- The half of a toy robot's left upper arm that faces the body. With the outer half it joins shoulder to elbow.
- Heights run down from the shoulder axis, widths from the seam between the halves.
- Shoulder shell: a round opening, 10.5 mm wide, on its underside, and a sideways peg of 3.4 x 2.6 mm at 8 mm down.
- Elbow axis: 29.5 mm down. The forearm's tongue reaches 2.2 mm from the seam, and its heel stands 4.4 mm from the axis.
- A rubber washer in the tongue must be squeezed to 1.15 mm. Its seat lies 1.15 mm from the seam.
- Elbow pin: 2 mm, pushed in from this side and gripped in the other half; head 3.6 x 0.9 mm.
- The elbow bends from 0 to 90° against 25 to 35 mN m of friction.
- 100,000 a year.

Elbow friction depends on one dimension here: the cheek's face must lie 1.15 + 1.15 = 2.3 mm from the seam. I mould that face directly, in ABS, so nobody adjusts anything.

The cheek runs out to 6.5 mm. The pin's head sits in a pocket with its seat at 5.2, which leaves 2.9 mm of plastic under it and sinks the head below the surface. The hole is 2.1 mm, free on the pin, because the other half grips it.

The roof over the tongue lies 4.44 mm above the elbow axis. The tongue meets it at both ends of its travel, so the stops need no extra piece.

At the top, a 10.4 mm neck fills the shoulder's opening, and a slot takes the peg with 0.1 mm all round. The arm can neither turn nor pull out.

The rest is a ribbed sleeve with a 1.4 mm wall. One 2 x 8 screw, its head sunk on this side, closes the halves.

The model, in FreeCAD:

```python
"""Left upper arm inner."""

import math
import FreeCAD as App
import Part
from FreeCAD import Vector

DRAFT = 1
GAP = 0.1  # between pieces that lie on each other
CLEAR_D, WELL_D, BOSS_D, TUBE_D = 2.3, 4.3, 4.2, 6.3
SEAT, SPIGOT = 1.2, 0.6  # plastic under the head; how far the boss enters the tube
SHAFT_D = 2
RUN = 0.1
RUN_D = SHAFT_D + RUN
UPPER_ARM = 29.5
ARM_NECK_R, ARM_NECK_TOP, ARM_PEG_Z, ARM_PEG = 5.2, -5.4, -8, (3.4, 2.6)
ARM_SCREW, ARM_WALL = (0, -17.5), 1.4
FORK_R, FORK_X, FORK_RING_D, TONGUE_X, TONGUE_R = 4.7, 6.5, 6.6, 2.2, 4.4
ELBOW_HEAD_D = 3.6
ELBOW_SEAT_X = 5.2
LEFT_UPPER_ARM = ((8.7, -12.4, 0.4), (8.6, -15.4, 0.8), (8.1, -16.1), (8.1, -17.4, 0.6), (7.5, -18.2), (8.3, -19, 0.9),
                  (8.3, -21.6, 0.5), (7.8, -22.1), (8.3, -22.6, 0.4), (7.9, -24.2, 1.5), (6.3, -25.4, 0.5))  # radius, z, corner radius
X_AXIS = Vector(1, 0, 0)


def outline(points, x=0):
    """A flat wire at x through the corners (y, z, corner radius), each rounded by its radius."""
    corners = [Vector(x, p[0], p[1]) for p in points]
    radii = [p[2] if len(p) > 2 else 0 for p in points]
    runs = []
    for before, here, after, r in zip(corners[-1:] + corners, corners, corners[1:] + corners[:1], radii):
        if not r:
            runs.append([here])
            continue
        u, v = (before - here).normalize(), (after - here).normalize()
        half = u.getAngle(v) / 2
        reach = r / math.tan(half)
        runs.append([here + u * reach, here + (u + v).normalize() * (r / math.sin(half) - r), here + v * reach])
    edges = []
    for run, following in zip(runs, runs[1:] + runs[:1]):
        if len(run) > 1:
            edges.append(Part.Arc(*run).toShape())
        edges.append(Part.LineSegment(run[-1], following[0]).toShape())
    return Part.Wire(edges)


def turned(profile, angle=360):
    """A body of revolution about z from its profile (radius, z, corner radius)."""
    return Part.Face(outline(profile)).revolve(Vector(0, 0, 0), Vector(0, 0, 1), angle)


def post(d, at, start, end, draft=0):
    """A boss, peg or hole along x of diameter d at its end, wider toward its start by the draft."""
    length = abs(end - start)
    base, way = Vector(start, *at), X_AXIS * math.copysign(1, end - start)
    if not draft:
        return Part.makeCylinder(d / 2, length, base, way)
    return Part.makeCone(d / 2 + length * math.tan(math.radians(draft)), d / 2, length, base, way)


def fork_cheek():
    start, end = -(TONGUE_X - GAP), -FORK_X
    wires = []
    for x in (start, end):
        inset = abs(x - start) * math.tan(math.radians(DRAFT))
        y, r = FORK_R - inset, FORK_R - 0.05 - inset
        low, high = -UPPER_ARM - FORK_R + inset, bottom + 1.2 - inset
        wires.append(outline([(y, low, r), (y, high), (-y, high), (-y, low, r)], x))
    cheek = Part.makeLoft(wires, True, True)
    return cheek.makeFillet(0.5, [e for e in cheek.Edges if e.CenterOfMass.x < end + 0.01])


def screw_tube(at, outside, meet):
    """The tube that takes a screw's head; it ends in a recess that locates the other half's boss."""
    return post(TUBE_D, at, outside, meet + SPIGOT, DRAFT / 2 + 0.1)


def screw_well(at, outside, meet):
    seat, mouth = meet - SEAT, WELL_D / 2 + abs(meet - outside) * 0.012
    return [Part.makeCone(mouth, WELL_D / 2, seat - outside, Vector(outside, *at), X_AXIS),
            post(CLEAR_D, at, outside, meet + SPIGOT + 0.05),
            Part.makeCone(BOSS_D / 2 + 0.05, BOSS_D / 2 + 0.15, SPIGOT + 0.05, Vector(meet, *at), X_AXIS)]


def arm_peg(more):
    y, z = (size / 2 + more for size in ARM_PEG)
    r = z - 0.1
    return [(-y, ARM_PEG_Z - z, r), (y, ARM_PEG_Z - z, r), (y, ARM_PEG_Z + z, r), (-y, ARM_PEG_Z + z, r)]


def upper_arm_room(wall=ARM_WALL):
    """It is open at the top, inside the shoulder."""
    ceiling, floor = top - wall, TONGUE_R - UPPER_ARM + wall
    neck = ARM_NECK_R - wall + 0.2
    return turned([(0, ARM_NECK_TOP + 1), (neck, ARM_NECK_TOP + 1), (neck, ceiling + 0.15),
                   (8.6 - wall, ceiling), (7.6 - wall, -18), (7.9 - wall, -22), (7.1 - wall, floor + 0.1), (0, floor)])


sleeve, elbow = LEFT_UPPER_ARM, (0, -UPPER_ARM)
top, bottom = sleeve[0][1], sleeve[-1][1]

# the half on the -x side
arm = turned([(0, ARM_NECK_TOP + 0.1), (ARM_NECK_R, ARM_NECK_TOP), (ARM_NECK_R, top + 0.08), *sleeve, (0, bottom - 0.2)], 180)
arm = arm.removeSplitter()

# cheek of the fork
arm = arm.fuse(fork_cheek()).removeSplitter()
arm = arm.cut(post(FORK_RING_D, elbow, -(FORK_X + 0.1), -(FORK_X - 0.25), 20))

# room for the tongue
arm = arm.cut(Part.makeBox(1 + TONGUE_X + GAP, 16, TONGUE_R + 0.04 + 6, Vector(-(TONGUE_X + GAP), -8, -UPPER_ARM - 6)))

arm = arm.cut(upper_arm_room().cut(screw_tube(ARM_SCREW, -12, -SPIGOT)))
arm = arm.cut(Part.Face(outline(arm_peg(GAP), -7)).extrude(Vector(6, 0, 0)))

for hole in [*screw_well(ARM_SCREW, -12, -SPIGOT), post(RUN_D, elbow, -1, -8),
             post(ELBOW_HEAD_D + 1.4, elbow, -8, -ELBOW_SEAT_X)]:
    arm = arm.cut(hole)

result = arm.removeSplitter()
Part.show(result)
```
